This shaft joins a gear unit to one end of a manure rotor. It is pushed in from outside once the rotor lies in the machine. One per robot, 300 a year.

Distances are from the rotor hub's outer face, outward positive:
- hub, bore 26 mm: -60 to 0
- lip seal for a 30 mm shaft: 7 to 14
- ball bearing, bore 30 mm, held by grub screws: 20 to 58
- loose spacer: 58 to 66
- gear unit's hollow shaft, bore 30 mm: 66 to 151

Hub and gear unit have keyways for 8 x 7 x 50 mm keys, centred at -30 and 106. An end cap on an M12 x 30 screw keeps the gear unit on, with 0.3 mm of float.

A slip clutch limits the torque to 190 N m at 20 rpm. Manure lies on the inner side of the seal.

Everything slides on from one side, so the shaft has a single step: 26 mm in the hub, 30 mm outside it. The shoulder meets the hub's face and sets the depth.

It is turned from stainless steel 304, since manure reaches it on the seal's inner side, and the track of seal and bearing is ground. Both diameters are 0.03 mm under size, so the shaft slides in and the hub and gear unit can come off again.

Torque governs the 26 mm end. Under its 4 mm deep keyway I count only a 22 mm core: 16 x 190 / (π x 22³) gives 91 MPa of shear, against about 119 MPa at yield. The key presses on the hub with 190 N m / 13 mm = 14.6 kN over 42 x 3 mm, or 116 MPa.

The outer end stops at 151.3 mm, 0.3 mm beyond the gear unit, so the cap clamps on the shaft and leaves the float. It is tapped M12, and both ends have 1 mm chamfers.

The model, in FreeCAD:

```python
"""Drive stub."""

import FreeCAD as App
import Part
from FreeCAD import Vector

DISC_X = 368
ROTOR_HUB_L = 60
STUB_END_D = 26
STUB_D = 30
ROTOR_GEAR_X = 429
GEAR_FLOAT = 0.3
AXLE_D = 35
KEY_L = 50  # DIN 6885 A
KEYS = {AXLE_D: (10, 8, 5, 3.3), STUB_D: (8, 7, 4, 3.3), STUB_END_D: (8, 7, 4, 3.3)}  # width, height, depth in shaft and in hub
GEAR_W = 90
STUB_KEY_XS = (DISC_X - ROTOR_HUB_L / 2, ROTOR_GEAR_X + GEAR_W / 2)


def rod(diameter, low, high):
    """Round step along z."""
    return Part.makeCylinder(diameter / 2, abs(high - low), Vector(0, 0, min(low, high)))


def lead_in(part, *circles, size):
    """Chamfers the round edges about z, each given as (diameter, height)."""
    rounds = [e for e in part.Edges if isinstance(e.Curve, Part.Circle)]
    return part.makeChamfer(size, [e for e in rounds if any(
        abs(e.Curve.Radius - d / 2) < 0.001 and (e.Curve.Center - Vector(0, 0, z)).Length < 0.001
        for d, z in circles)])


def shaft_keyway(diameter, middle):
    width, _, depth, _ = KEYS[diameter]
    x, r = diameter / 2 - depth, width / 2
    low, high = middle - KEY_L / 2 + r, middle + KEY_L / 2 - r
    slot = Part.Wire([
        Part.LineSegment(Vector(x, r, low), Vector(x, r, high)).toShape(),
        Part.Arc(Vector(x, r, high), Vector(x, 0, high + r), Vector(x, -r, high)).toShape(),
        Part.LineSegment(Vector(x, -r, high), Vector(x, -r, low)).toShape(),
        Part.Arc(Vector(x, -r, low), Vector(x, 0, low - r), Vector(x, r, low)).toShape(),
    ])
    return Part.Face(slot).extrude(Vector(2 * depth, 0, 0))


TAP_DEPTH = {6: 15, 8: 22, 12: 30}


def tapped_end(diameter, end, way=-1):
    """A blind thread in an end face, with the tap drill's run-out and point."""
    depth, core = TAP_DEPTH[diameter], diameter - {6: 1, 8: 1.2, 12: 1.8}[diameter]
    thread = rod(diameter, end, end + way * depth)
    return thread.fuse(rod(core, end, end + way * (depth + diameter / 2))).removeSplitter()


SLIP = 0.03  # off a shaft that slides into its hub
DRIVE_END_X = ROTOR_GEAR_X + GEAR_W + GEAR_FLOAT
end_x = DRIVE_END_X
keyed = 2

stub = rod(STUB_END_D - SLIP, 2 - ROTOR_HUB_L, 0)
stub = stub.fuse(rod(STUB_D - SLIP, 0, end_x - DISC_X)).removeSplitter()
stub = lead_in(stub, (STUB_END_D - SLIP, 2 - ROTOR_HUB_L), (STUB_D - SLIP, end_x - DISC_X), size=1)
stub = stub.cut(tapped_end(12, end_x - DISC_X))
for diameter, x in list(zip((STUB_END_D, STUB_D), STUB_KEY_XS))[:keyed]:
    stub = stub.cut(shaft_keyway(diameter, x - DISC_X))

result = stub.removeSplitter()
Part.show(result)
```
